Under the 1.5 mm floor of a gas-tight storage cabinet, a cross member has to carry one row of rack posts. It fits between two base channels whose facing walls stand 580 mm apart and reach 43.5 mm down from the floor's underside. Two of the row's posts, 25 mm square, stand on the floor 150 mm either side of mid-span, and each brings down up to 350 N from trays, pods and a share of the hood; the outer two stand over the channels. The member is welded in, and the whole shell is then washed and passivated, so it may not trap any liquid. The posts themselves are 25 x 25 x 1.2 mm stainless tube. 240 are needed a year.

Each post stands 140 mm from its nearer support, so the bending moment is 350 x 140 = 49 N·m. The posts' own 25 x 25 x 1.2 mm tube has a section modulus of about 830 mm³, which gives 59 MPa. That is low for 304, and using the same tube saves a second stock size. It is also as wide as the posts, so each stands fully over it, and at 25 mm deep it stays within the channels' height.

The tube is sawn square to 580 mm and butts against both channel walls. Welding closes its ends, which would trap wash water and acid. I therefore drill a 4 mm hole through one wall, 4 mm from each end. Both lie close to the welds, where liquid would collect. With that wall turned down they are at one height, and a level tube would hold its liquid, as nothing drives air in through so small a hole. So the shell must be tipped along the tube by at least 5° after the acid and after each rinse: one end then lies about 50 mm above the other, and the lower hole drains while the upper lets air in.

CAD program (build123d, mm):

```python
"""Floor bearer. Spans from channel to channel under a row of posts.

Drawn along z from one end; the drilled wall, at +y, is turned down in the cabinet.
"""

from build123d import *

CHANNEL_X = 290
POST = 25
POST_WALL = 1.2
POST_R = 2
VENT_D, VENT_Z = 4, 4  # close to the weld at each end, so that the tube drains
UP = (0, 0, 1)
RIGHT = (1, 0, 0)
REAR = (0, 1, 0)
CUT = Mode.SUBTRACT


def at(point, axis=UP, x=None):
    """A place whose z points along the axis."""
    return Location(Plane(point, x or (REAR if axis[0] else RIGHT), axis))


def square_tube(length):
    with BuildPart() as tube:
        with BuildSketch():
            RectangleRounded(POST, POST, POST_R)
            RectangleRounded(POST - 2 * POST_WALL, POST - 2 * POST_WALL, POST_R - POST_WALL, mode=CUT)
        extrude(amount=length)
    return tube.part


length = 2 * CHANNEL_X

with BuildPart() as tube:
    add(square_tube(length))
    with Locations(*[at((0, POST / 2, z), REAR) for z in (VENT_Z, length - VENT_Z)]):  # drain and vent
        Hole(VENT_D / 2, 2 * POST_WALL)

result = tube.part
```
